- Lies on top of a suction duct in a pool robot's dirt bowl. It opens with the flow and must fall shut when the pump stops, so that dirt stays in.
- Datum: hinge axis, horizontal; y runs toward the duct. Sizes in mm.
- Duct: opening 88 long, from y = 7.7 to 22.7, walls 2 thick, flat top 1 below the axis.
- Bearings: open-topped grooves 3.2 wide, between 23.9 and 26.7 each side of the middle. Washers 1.7 above the axis close them from 25.2 outward.
- Stop: the top edge of a 2 wide rib, in the middle, at y = -3.8 and 0.2 below the axis. It is to end the swing at 70°.
- Room for the swing: the bowl's wall stands behind the hinge, at y = -5.4. The washers' screws, 29.7 each side of the middle, have heads 5.5 across that reach 4.9 above the axis.
- Flow: 36 l/min through each duct.
- Sand, leaves, chlorinated water; no springs, which would clog.
- 100,000 a year.

Gravity is the only thing that shuts this flap, so it must be denser than water. Acetal, at 1.41 g/cm³, sinks and slides well when wet. About 4.6 cm³ weighs 0.019 N under water. The flow, at 0.45 m/s, presses with about 100 Pa on 1,320 mm², or 0.13 N, and lifts it easily.

The plate is 92 x 19 mm and 2 mm thick, and lies on the whole width of the duct's walls. A low rib along it keeps it flat. A narrower tail joins it to the hinge.

Trunnions of 3 mm lie in the 3.2 mm grooves. They end 26.4 mm from the middle, so each washer laps them by 1.2 mm. A fin on the hinge, 2.8 mm thick, comes down on the bowl's rib at 70°, short of upright, so the flap always falls back. It is moulded in one piece, parted through the trunnions.

The part in FreeCAD (millimetres):

```python
"""Inlet flap. About its hinge, which lies along x; the plate lies toward +y. Acetal sinks, so it falls shut under water."""

import math
import FreeCAD as App
import Part
from FreeCAD import Vector

RIB = 2.0
DRAFT = 1.0
INLET_L = 88.0
INLET_Y0 = 69.0
INLET_Y1 = 84.0
DUCT_T = 2.0
INLET_FLAP_T = 2.0
INLET_HINGE_Y = 91.7
TRUNNION_D = 3.0
INLET_TAIL_X = 23.5
INLET_FIN = 5.0
INLET_FIN_T = 2.8


def slope(angle):
    return math.tan(math.radians(angle))


def rectangle(x0, x1, y0, y1, z):
    return Part.makePolygon([Vector(x0, y0, z), Vector(x1, y0, z), Vector(x1, y1, z), Vector(x0, y1, z), Vector(x0, y0, z)])


def block(x0, x1, y0, y1, root, tip, draft=DRAFT):
    """A drafted block, with these sizes at its tip."""
    grow = abs(tip - root) * slope(draft)  # on each side
    return Part.makeLoft([
        rectangle(x0 - grow, x1 + grow, y0 - grow, y1 + grow, root),
        rectangle(x0, x1, y0, y1, tip),
    ], True, True)


near, far, half = INLET_HINGE_Y - INLET_Y1 - DUCT_T, INLET_HINGE_Y - INLET_Y0 + DUCT_T, INLET_L / 2 + DUCT_T

plate = Part.makeBox(2 * half, far - near, INLET_FLAP_T, Vector(-half, near, -INLET_FLAP_T / 2))
corners = [e for e in plate.Edges if e.BoundBox.ZLength > INLET_FLAP_T / 2]
plate = plate.makeFillet(1, corners)
tail = Part.makeBox(2 * INLET_TAIL_X, near + 1, INLET_FLAP_T, Vector(-INLET_TAIL_X, 0, -INLET_FLAP_T / 2))

trunnion_x = INLET_TAIL_X + 2.9
trunnions = Part.makeCylinder(TRUNNION_D / 2, 2 * trunnion_x, Vector(trunnion_x, 0, 0), Vector(-1, 0, 0))
fin = block(-5, 5, -INLET_FIN_T / 2, INLET_FIN_T / 2, 0, INLET_FIN)  # the fin that meets the stop

rib_l, rib_t = INLET_L - 6, RIB - 0.4
rib = Part.makeBox(rib_l, rib_t, 2, Vector(-rib_l / 2, (near + far - rib_t) / 2, INLET_FLAP_T / 2))

result = plate.fuse(tail).removeSplitter().multiFuse([trunnions, fin, rib]).removeSplitter()
Part.show(result)
```
